On each side of a small six-legged walking robot, one servo swings the rear leg, and this part passes the motion on to the front leg. It joins two parallel pins 176.8 mm apart. Each pin is a steel shoulder screw, 4 mm in diameter, with 5 mm of shoulder between the leg's plate and a 7 mm head. It runs in a standard flanged plastic bush, 5.5 mm outside and 4 mm long including its 0.75 mm flange, which this part has to hold.

With the servo stalled at the end of its swing, the part sees about 130 N, in push or pull. It works indoors and dry, and we need 120 a year.

Push decides the section, because a long thin bar buckles before it yields. I cut it flat by laser from 3 mm aluminium 5052-H32 and tumble the edges. A laser-cut hole varies by about 0.1 mm and tapers, too much for a pressed-in bush, so the two bush holes are cut at 5.2 mm and reamed to 5.5 H7 after tumbling. The program draws them reamed.

At 7 x 3 mm the weak-way stiffness is 7 x 3³ / 12 = 15.8 mm⁴. Over 176.8 mm it buckles at π² x 70,000 x 15.8 / 176.8² = 350 N, 2.7 times the load. A 2 mm sheet would buckle at about 100 N and fail.

The ends widen to 10 mm round eyes, which leave 2.25 mm of wall round each pressed-in bush. In pull, the eye's net section of 4.5 x 3 mm carries 130 N at about 10 MPa.

The 3 mm thickness also suits the bush, which has 3.25 mm below its flange. With 4 mm of bush on a 5 mm shoulder, the bar has 1 mm in which to find its own plane between two legs that are never quite level.

CAD program (CadQuery, mm):

```python
"""Coupling bar."""

import math
import cadquery as cq

LEFT = -1
HIPS = {"front": (-91, 93.5, -12), "rear": (90, 81, 3)}
BAR_CRANK = 18
ROD_W, ROD_T, ROD_EYE_D = 7, 3, 10
ROD_BUSH_OD = 5.5


def hip(end, side):
    """On a hip's axis, with x pointing out along the leg."""
    x, y, leg = HIPS[end]
    return cq.Location((x, side * y, 0), (0, 0, 1), side * (90 - leg))


def bar_pin(end, side):
    return (hip(end, side) * cq.Location((-BAR_CRANK, 0, 0))).toTuple()[0]


BAR_L = math.dist(bar_pin("rear", LEFT), bar_pin("front", LEFT))
length = BAR_L
eyes = [(0, 0), (length, 0)]

bar = (
    cq.Workplane("XY")
    .center(length / 2, 0)
    .rect(length, ROD_W)
    .extrude(ROD_T)
    .union(cq.Workplane("XY").pushPoints(eyes).circle(ROD_EYE_D / 2).extrude(ROD_T))
    .cut(cq.Workplane("XY").pushPoints(eyes).circle(ROD_BUSH_OD / 2).extrude(ROD_T))
)

result = bar
```
